Ten cross members per machine, 600 a year, tie the base frame of a placement machine together between a central spine and a side member, whose vertical faces are 623.5 mm apart and at least 100 mm high. Their corners are rounded to 10 mm at top and bottom, so a 100 mm face is flat over only 80 mm. Eight of them also carry a 16 mm steel plate, whose underside is level with the side member's top and whose edge lies against the spine, and each of these takes up to 1.2 kN down near mid-span, plus 700 N along its length that reverses several times a second; the plate may not sink by more than 0.03 mm. Once joined, the frame is heated to 600 °C to relieve it, then painted, and it stands in a dry factory.

Stiffness decides here, not strength. I take 100 x 100 x 5 mm box tube in S235, which welds well and is no higher than its neighbours. Its second moment is about 2.7 million mm⁴. Even with its ends taken as hinged, 1.2 kN in the middle bends it by 1,200 x 623.5³ / (48 x 210,000 x 2.7 million) = 0.011 mm, and the welded ends cut that further.

The tube is sawn square to 623.5 mm, so it fits between the two faces and is welded round both ends. Where its top or bottom is level with a neighbour's, the wall meets a rounded corner: the gap opens from 1.3 mm at the wall's inside to 10 mm at its outside, and the weld must fill it flush. On the eight tubes under the plates, a bead on top of the spine end would hold the plate up, and a square end leaves no room for a flush weld. So the top edge has a 4 mm x 45° bevel, which leaves 1 mm of the wall square; the weld fills it and is ground flush before the plate goes on. Both ends have the bevel, so no tube can go in the wrong way round. Against a rounded corner it widens the gap at the outside from 10 to 14 mm, which only takes more weld. Welding all round closes the tube airtight. A 7 mm hole in the middle of the underside lets hot air out during stress relief. It stands clear of the plate on top and of the end welds.

The part in CadQuery (millimetres):

```python
"""Cross tube."""

import cadquery as cq

SIDE = 955
PANEL = 1.5
TUBE, TUBE_WALL, TUBE_R = 100, 5, 10  # frame
POST_Y = SIDE - PANEL - TUBE / 2
SPINE_Y = 180
CROSS = POST_Y - SPINE_Y - TUBE  # cross tubes between spine and side
BEVEL = 4  # room for a weld that is ground flush


def box_tube(wide, high, wall, radius, long):
    """Hollow section along x, EN 10219."""
    outer = cq.Workplane("XY").box(long, wide, high).edges("|X").fillet(radius)
    inner = cq.Workplane("XY").box(long, wide - 2 * wall, high - 2 * wall).edges("|X").fillet(radius - wall)
    return outer.cut(inner)


def vented_tube(long):
    vent = cq.Workplane("XY", origin=(0, 0, -TUBE / 2)).circle(7 / 2).extrude(TUBE_WALL)
    return box_tube(TUBE, TUBE, TUBE_WALL, TUBE_R, long).cut(vent)


def make_cross_tube():
    """Its top edge is bevelled at both ends, so that a plate can lie over the welds."""
    bevel = (
        cq.Workplane("XZ")
        .polyline([(CROSS / 2 - BEVEL, TUBE / 2), (CROSS / 2, TUBE / 2 - BEVEL), (CROSS / 2, TUBE / 2)])
        .close()
        .extrude(TUBE / 2, both=True)
    )
    return vented_tube(CROSS).cut(bevel).cut(bevel.mirror("YZ"))


result = make_cross_tube()
```
